A cross frame in the nose of a model glider holds up the front of the battery tray inside a thin plastic shell. Heights are above the belly datum; widths are from the centre plane.

- The frame is centred 119 mm aft of the nose. The shell's inner half-width there is about 27.5 mm at height 42, 32 at height 50 and 35 at height 58.
- One 2 x 8 mm tapping screw comes through the shell on each side, square to it, at height 50.
- The tray is 3 mm thick, with its underside at height 55. It is notched to a half-width of 21.85 mm where it crosses the frame, over 8.3 mm of its length.
- Cooling air must pass below the tray.
- Load: 25 N downward from the battery in a 10 g landing.
- 12,000 a year.

The frame must take screws in its edge, and that sets the thickness: 8 mm plywood leaves about 2 mm of wood or more on each side of a 1.5 mm pilot hole, which slants with the shell. Laser cutting needs no tool, and the two pilots are drilled in a jig.

The sides follow the shell with 0.1 mm of play at their front edge. Because the shell narrows downward, a landing load wedges the frame into it and does not hang on the screws alone.

The tray rests on a seat at height 55. An ear on each side rises 3 mm to the tray's top face, fills its notch and stops it sliding.

A 36 mm wide arch is cut 7 mm up into the lower edge for air and leads. It leaves 6 mm of wood under the tray. The frame is carried at its sides, about 64 mm apart at the screws, so 25 N in the middle bends that strip with 400 N mm. It sees about 8 MPa, and plywood bears several times that.

CAD program (CadQuery, mm):

```python
"""Front former, drawn flat: x runs across from the centre plane, y is the height above the belly datum, z runs aft from the front face, 115 mm aft of the nose."""

import math
import cadquery as cq

DRAFT = math.tan(math.radians(1))
PLAY = 0.1  # glue line and sliding play, a side
SCREW_LENGTH = 8
PILOT = 1.5
WALL = 1  # kept even from nose to tail by programming the parison
HULL = [
    (0, 68, 70, 73, 2, 3, 3, 3, 2), (5, 65, 70, 77, 5, 8, 9, 8, 5), (14, 60, 70, 84, 8, 13, 16, 13, 9),
    (28, 53, 70, 93, 13, 18, 22, 19, 13), (57, 43, 70, 112, 21, 27, 31, 27, 21), (93, 34, 70, 131, 26, 32, 37, 33, 28),
    (130, 25, 70, 146, 30, 36, 41, 37, 32), (167, 18, 71, 157, 33, 39, 43, 41, 36), (204, 14, 72, 165, 35, 40, 44, 42, 40),
    (242, 13, 72, 169, 36, 41, 44, 43, 42), (280, 14, 72, 170, 36, 41, 43, 42, 42), (311, 15, 70, 170, 36, 39, 40, 40, 42),
    (358, 16, 64, 168, 34, 36, 37, 37, 40), (400, 18, 58, 167, 32, 34, 34, 35, 37), (442, 20, 52, 164, 29, 31, 31, 33, 33),
    (475, 21, 48, 158, 27, 28, 28, 28, 26), (503, 22.5, 46, 148, 25, 26, 26, 19, 15), (517, 23.2, 46, 128, 24.2, 25.2, 25.2, 14, 8),
    (521, 23.4, 46, 100, 24, 25, 25, 15, 7), (527, 23.6, 46, 81, 23.6, 24.6, 24.6, 19, 9), (541, 24.2, 46, 68, 23, 24, 24, 22, 15),
    (565, 25, 46, 64, 22, 23, 23, 23, 19), (650, 27, 46, 68, 20, 21, 21, 21, 19), (750, 29, 48, 70, 19, 20, 20, 20, 18),
    (868, 31, 51, 71, 18, 19, 19, 19, 19), (912, 32, 52, 70, 12, 13, 13, 13, 16), (960, 35, 53, 70, 10, 11, 11, 11, 15),
    (1004, 37, 54, 68, 8, 9, 9, 9, 13)]
PLY, FORMER = 3, 8
FORMER_X = 119
FORMER_FOOT, FORMER_EAR, FORMER_SCREW_Z = 42, 58, 50
FORMER_ARCH = (36, 14)  # for air and leads
BATTERY_FLOOR = 58
BATTERY_SEAT = 22


def eased(rows, count, weight=1.0):
    """Sections at even steps, on curves that pass through the rows and never overshoot them."""
    steps = [math.hypot(b[0] - a[0], weight * max(abs(v - u) for u, v in zip(a[1:], b[1:]))) for a, b in zip(rows, rows[1:])]
    rates = [[(v - u) / h for u, v in zip(a, b)] for a, b, h in zip(rows, rows[1:], steps)]
    slopes = [rates[0], *([2 * p * q / (p + q) if p * q > 0 else 0 for p, q in zip(a, b)] for a, b in zip(rates, rates[1:])), rates[-1]]
    out = []
    for i in range(count):
        s, k = i * sum(steps) / (count - 1), 0
        while k < len(steps) - 1 and s > steps[k]:
            s, k = s - steps[k], k + 1
        t, h = s / steps[k], steps[k]
        out.append([(1 + 2 * t) * (1 - t) ** 2 * a + t * (1 - t) ** 2 * h * p + t * t * (3 - 2 * t) * b + t * t * (t - 1) * h * q
                    for a, b, p, q in zip(rows[k], rows[k + 1], slopes[k], slopes[k + 1])])
    return out


def frame(x, keel, chine, top, bilge, flank, half, side, shoulder):
    """Poles of the two curves of a half section: keel to chine, chine to top. Both leave the centre plane with draft."""
    low, high = chine - keel, top - chine
    poles = [(0, keel), (0.55 * bilge, keel + DRAFT * bilge), (bilge, keel + 0.1 * low), (flank, keel + 0.6 * low), (half, chine),
             (side, chine + 0.45 * high), (shoulder, chine + 0.88 * high), (0.55 * shoulder, top - DRAFT * shoulder), (0, top)]
    return [cq.Vector(x, y, z) for y, z in poles]


def inset(frames, wall, ends):
    """The frames of the room behind a wall; ends: how far its first and last frame move along x."""
    out, last = [], len(frames) - 1
    for i, f in enumerate(frames):
        ring = [cq.Vector(f[1].x, -f[1].y, f[1].z), *f, cq.Vector(f[7].x, -f[7].y, f[7].z)]
        out.append([])
        for j, p in enumerate(f):
            around = (p - ring[j]).normalized() + (ring[j + 2] - p).normalized()
            along = frames[min(i + 1, last)][j] - frames[max(i - 1, 0)][j]
            inward = along.cross(around).normalized() * (wall / (around.Length / 2))
            if i in (0, last):
                inward = inward + along * ((ends[i == last] - inward.x) / along.x)
            out[-1].append(p + inward)
    return out


def skin(frames):
    """The right half of a smooth body through frames, closed along the centre plane."""
    halves = [cq.Wire.assembleEdges([cq.Edge.makeBezier(f[:5]), cq.Edge.makeBezier(f[4:]), cq.Edge.makeLine(f[8], f[0])])
              for f in frames]
    return cq.Solid.makeLoft(halves)


def half_width(body, x, z):
    """Distance from the centre plane to a body's right side."""
    line = cq.Edge.makeLine(cq.Vector(x, 1, z), cq.Vector(x, 60, z))
    inside = min(line.split(body).Edges(), key=lambda e: e.Center().y)
    return max(v.Y for v in inside.Vertices())


def side_of(body, x, z):
    """Point and outward normal on a body's right side."""
    point = cq.Vector(x, half_width(body, x, z), z)
    spot = cq.Vertex.makeVertex(*point.toTuple())
    normal = min(body.Faces(), key=lambda f: f.distance(spot)).normalAt(point)
    return point, normal if normal.y > 0 else normal * -1


frames = [frame(*r) for r in eased(HULL, 64, 2)]
hull = skin(frames)
room = skin(inset(frames, WALL, (WALL, 1)))

# A former that follows the hull, with an ear on each side
heights = (FORMER_FOOT, (FORMER_FOOT + FORMER_SCREW_Z) / 2, FORMER_SCREW_Z, FORMER_EAR)
edge = [(min(half_width(room, FORMER_X + way * FORMER / 2, z) for way in (-1, 1)) - PLAY, z) for z in heights]
half = [*edge, (BATTERY_SEAT, FORMER_EAR), (BATTERY_SEAT, BATTERY_FLOOR - PLY)]
former = cq.Workplane("XY").polyline([*half, *((-y, z) for y, z in reversed(half))]).close().extrude(FORMER)

# arch for air and leads
arch = cq.Workplane("XY", origin=(0, FORMER_FOOT, 0)).slot2D(*FORMER_ARCH).extrude(FORMER)
former = former.cut(arch)

# Pilot holes in the former's edges, square to the hull
point, normal = side_of(hull, FORMER_X, FORMER_SCREW_Z)
seat = point + normal * 0.01
depth = SCREW_LENGTH + 0.7
for side in (-1, 1):
    out = cq.Vector(side * normal.y, normal.z, normal.x)
    start = cq.Vector(side * seat.y, seat.z, seat.x - FORMER_X + FORMER / 2)
    pilot = cq.Workplane(cq.Plane(origin=start - out * depth, normal=out)).circle(PILOT / 2).extrude(depth + 1)
    former = former.cut(pilot)

result = former
```
